The foot carries a 21 kg robot arm on a stand. Heights are from the stand's top, angles about the vertical axis.

- Stand: four M8 threads at 45°, 135°, 225° and 315°, and 8 mm dowels standing 7 mm proud at 0° and 180°, all on a 132 mm circle.
- Arm: a 104.9 mm spigot enters 11 mm from above; its 107.4 mm collar rests at height 98.6. Ten radial M4 countersunk screws hold it, 5.2 mm below that face, the first at 18°. A 3 mm pin sticks out of it at 0°, 2.5 mm below that face, to a radius of 56 mm.
- Cover rings, 113 mm inside and 11 mm wide, lie over those screws, about 1 mm proud of the 116 mm housing above.
- Supply inlet at 90°, with an M16 body 10 mm long and a plug needing 30 mm of room. It also needs an earth screw.
- Inside: a coil of wires about 70 mm across, reached and closed from below.
- Load: 210 N m in tilt or twist.
- 4,000 a year.

Everything that matters here is round and concentric, so the foot is turned from 6061-T6, then milled and drilled. Much of the billet becomes chips; that is the price of having no casting tool.

The outside tapers from 149 mm at the stand to 116 mm under the cover rings. The room inside is 102 mm across, which leaves 7 mm of wall just below the socket. In tilt, the far pair of bolts works at about 121 mm from the opposite edge: 210 / 0.121 / 2 = 0.9 kN each, little for an M8.

The bolts lie 8 mm outside the housing above. Open recesses over them let a key come straight down, and still leave 7.5 mm of wall to the room. One dowel hole is round and the other a slot, so their spacing needn't agree exactly. The inlet gets a 30 mm flat seat. A 3.5 mm recess underneath takes a cover, and the earth screw sits in a pocket above it.

The part in CadQuery (millimetres):

```python
"""Foot."""

import math
import cadquery as cq


def sin(degrees):
    return math.sin(math.radians(degrees))


def cos(degrees):
    return math.cos(math.radians(degrees))


def polar(r, degrees):
    return r * cos(degrees), r * sin(degrees)


def angles(count, first=None):
    """Evenly spaced angles; half a step off the x axis unless the first is given."""
    return [(180 / count if first is None else first) + 360 * k / count for k in range(count)]


SHOULDER_HEIGHT = 162.5
CLEAR = {4: 4.5, 8: 8.5}
LEAD = 0.5  # lead-in chamfer
EDGE = 0.3  # broken edge
TIGHT = 0.015  # added to the radius of the dowels' hole and slot, so that they slip on
GAP = 0.5  # between the two sides of a seam
SLIDE_RING = 0.5
FLAT_RING = 1


class KEY:  # dowel pins that clock seams, tubes and force sensor
    slot = 3.05
    notch = 4.5


class LARGE_SEAM:
    r = 58
    band = 11
    screw_z = 5.2
    socket_r = 52.5
    screw = (4, 10)
    head = (8.4, 2.7)
    sunk = 0.1
    count = 10
    band_r = r - SLIDE_RING - FLAT_RING
    depth = band + 1


class LARGE:
    mouth = 63.4


class FOOT:
    r = 74.5
    skirt = 20
    height = SHOULDER_HEIGHT - LARGE.mouth - GAP
    room_r = 51
    pcr = 66
    bolts = angles(4)
    floor = 22
    bolt_z = 14
    bolt_well = 14
    recess_r = 9.5
    recess_at = 68
    flare = 58
    flank = 33
    dowels = (0, 180)
    dowel = (8, 16)
    dowel_depth = 10
    dowel_slot = 2
    # cover and inlet
    cover_r = 60
    cover_sunk = 3.5
    cover_pcr = 55.5
    cover_screws = angles(4, 20)
    inlet_z = 24
    inlet_at = 68
    inlet_well = 30


class EARTH:  # the earth screw, in a pocket above the foot's cover
    at = 54.3
    z = 10
    pocket = 10
    thread = 8


def circle_of(r, turns):
    return [polar(r, turn) for turn in turns]


def countersunk_hole(s):
    """The hole for a seam screw, from the top of its head, along x; z = 0 is the socket's face."""
    d, head = s.screw[0], s.head[1]
    r, top = CLEAR[d] / 2, s.sunk + 0.2
    return (
        cq.Workplane("XY", origin=(s.band_r - s.sunk, 0, -s.screw_z))
        .polyline([(-5, 0), (-5, r), (r - d / 2 - head, r), (top, d / 2 + head + top), (top, 0)])
        .close()
        .revolve(360, (0, 0, 0), (1, 0, 0))
    )


def socket_notch(s):
    """Takes the spigot's pin."""
    return cq.Workplane("XY").box(8, KEY.slot, 2 * KEY.notch).translate((s.socket_r + 2, 0, 0))


def foot_outline():
    f, s = FOOT, LARGE_SEAM
    return [
        (f.cover_r, EDGE), (f.cover_r + EDGE, 0),
        (f.r - LEAD, 0), (f.r, LEAD),
        (f.r, f.skirt), (s.r, f.height - s.band), (s.band_r, f.height - s.band), (s.band_r, f.height),
        (s.socket_r + EDGE, f.height), (s.socket_r, f.height - EDGE),
        (s.socket_r, f.height - s.depth), (f.room_r, f.height - s.depth), (f.room_r, f.cover_sunk), (f.cover_r, f.cover_sunk),
    ]


f = FOOT
piece = cq.Workplane("XZ").polyline(foot_outline()).close().revolve(360, (0, 0, 0), (0, 1, 0))

flank = polar(f.recess_r, 90 + f.flare)
far = (flank[0] + f.flank * cos(f.flare), flank[1] + f.flank * sin(f.flare))
recess = (
    cq.Workplane("XY", origin=(f.recess_at, 0, f.floor))
    .moveTo(*flank)
    .threePointArc((-f.recess_r, 0), (flank[0], -flank[1]))
    .lineTo(far[0], -far[1])
    .lineTo(*far)
    .close()
    .extrude(f.height)
)
for turn in f.bolts:
    piece = piece.cut(recess.rotate((0, 0, 0), (0, 0, 1), turn))

bolts = cq.Workplane("XY").pushPoints(circle_of(f.pcr, f.bolts)).circle(CLEAR[8] / 2).extrude(f.floor)
wells = (
    cq.Workplane("XY", origin=(0, 0, f.bolt_z))
    .pushPoints(circle_of(f.pcr, f.bolts))
    .circle(f.bolt_well / 2)
    .extrude(f.floor - f.bolt_z)
)
piece = piece.cut(bolts).cut(wells)

# A round hole and a slot, so that the dowels' distance needn't agree.
dowel_d = f.dowel[0] + 2 * TIGHT
dowel_hole = cq.Workplane("XY").pushPoints([polar(f.pcr, f.dowels[0])]).circle(dowel_d / 2).extrude(f.dowel_depth)
dowel_slot = (
    cq.Workplane("XY")
    .pushPoints([polar(f.pcr, f.dowels[1])])
    .slot2D(f.dowel_slot + dowel_d, dowel_d)
    .extrude(f.dowel_depth)
)
piece = piece.cut(dowel_hole).cut(dowel_slot)

earth_pocket = cq.Workplane("XY", origin=(EARTH.at - 5, 0, 0)).slot2D(10 + EARTH.pocket, EARTH.pocket).extrude(EARTH.z)
earth_thread = cq.Workplane("XY", origin=(EARTH.at, 0, EARTH.z)).circle(1.5).extrude(EARTH.thread)
piece = piece.cut(earth_pocket).cut(earth_thread)

piece = piece.cut(socket_notch(LARGE_SEAM).translate((0, 0, f.height)))

cover_holes = (
    cq.Workplane("XY", origin=(0, 0, f.cover_sunk))
    .pushPoints(circle_of(f.cover_pcr, f.cover_screws))
    .circle(1.5)
    .extrude(8)
)
piece = piece.cut(cover_holes)

inlet = cq.Workplane("XZ", origin=(0, f.inlet_at, f.inlet_z))
piece = piece.cut(inlet.circle(f.inlet_well / 2).extrude(-10))
piece = piece.cut(inlet.circle(8).extrude(22))

seam_hole = countersunk_hole(LARGE_SEAM).translate((0, 0, f.height))
for turn in angles(LARGE_SEAM.count):
    piece = piece.cut(seam_hole.rotate((0, 0, 0), (0, 0, 1), turn))

result = piece
```
